At the top of a bicycle frame one piece has to join four tubes and grip the sliding seat post. Measured from the point where the tube axes cross, the 28.6 mm seat tube ends 16 mm above, with a 2 mm slit running 30 mm down from its end, through both its front and back walls; the 25.4 mm top tube starts 26 mm out, at 68.5 degrees to the seat tube's lower part. Two seat stays end in flats about 24 mm wide, whose inner faces lie 17 mm either side of the centre plane, centred 14 mm below the crossing. An M8 x 30 bolt behind the tube must close it on a 25.4 mm post that carries a 1,000 N rider. Everything is torch brazed and lives outdoors; 30,000 are needed a year.

The piece needs two sockets at an angle, two pads and a clamp, so it is an investment casting in steel, enamelled with the frame.

The sleeve runs from 38 mm below the crossing to 16 mm above, flush with the seat tube. The top tube's socket ends 46 mm out, which laps the tube by 20 mm. Both bores leave 0.15 mm a side for brass, and the walls come out at 1.85 mm.

A 16 mm round boss across the sleeve ends in flat faces 17 mm from the centre plane. Each gives its stay 201 mm² of braze.

A second 16 mm boss, 20 mm behind the axis, forms the ears. It is 22 mm across, so the M8 x 30 bolt passes through and fills a 6.8 mm nut. A 2 mm cut splits the ears and the sleeve's back wall down to about 14 mm below the crossing, in line with the tube's own slit. Without it the casting would hold the tube open.

CAD program (CadQuery, mm):

```python
"""Seat lug."""

import cadquery as cq

SEAT_ANGLE = 68.5
TOP_D = 25.4
MAIN_D = 28.6
LUG_WALL = 2
BRAZE = 0.15
FLOOR = 26
SOCKET_L = 46
SEAT_ABOVE = 16
BINDER = (-20, 3)
STAY_PAD = (-14, 17)
SLIT = 2
LUG_SAW_D = 50
LUG_SAW_AT = -38
LUG_SAW_RUN = 20


def lug(main, start, end, branch, angle, *bosses):
    """A sleeve round the main tube, with a socket that leans by angle toward +x."""
    sleeve = cq.Workplane("XY").workplane(offset=start)
    socket = cq.Workplane("XY").transformed(rotate=(0, angle, 0))

    casting = sleeve.circle(main / 2 + LUG_WALL).extrude(end - start)
    casting = casting.union(socket.circle(branch / 2 + LUG_WALL).extrude(SOCKET_L))
    for boss in bosses:
        casting = casting.union(boss)

    main_core = sleeve.circle(main / 2 + BRAZE).extrude(end - start)
    vent = socket.circle((branch - 4) / 2).extrude(SOCKET_L)
    socket_core = socket.workplane(offset=FLOOR).circle(branch / 2 + BRAZE).extrude(SOCKET_L - FLOOR)
    return casting.cut(main_core).cut(vent).cut(socket_core)


SEAT_SOCKET = 180 - SEAT_ANGLE

ears = cq.Workplane("XZ").center(*BINDER)
pads = cq.Workplane("XZ").center(0, STAY_PAD[0])

casting = lug(
    MAIN_D, -38, SEAT_ABOVE, TOP_D, SEAT_SOCKET,
    ears.circle(8).extrude(11, both=True),
    pads.circle(8).extrude(STAY_PAD[1], both=True),
)
casting = casting.cut(ears.circle(4.2).extrude(12, both=True))

saw = (
    cq.Workplane("XZ")
    .center(LUG_SAW_AT, SEAT_ABOVE)
    .slot2D(2 * LUG_SAW_RUN + LUG_SAW_D, LUG_SAW_D, 90)
    .extrude(SLIT / 2, both=True)
)

result = casting.cut(saw)
```
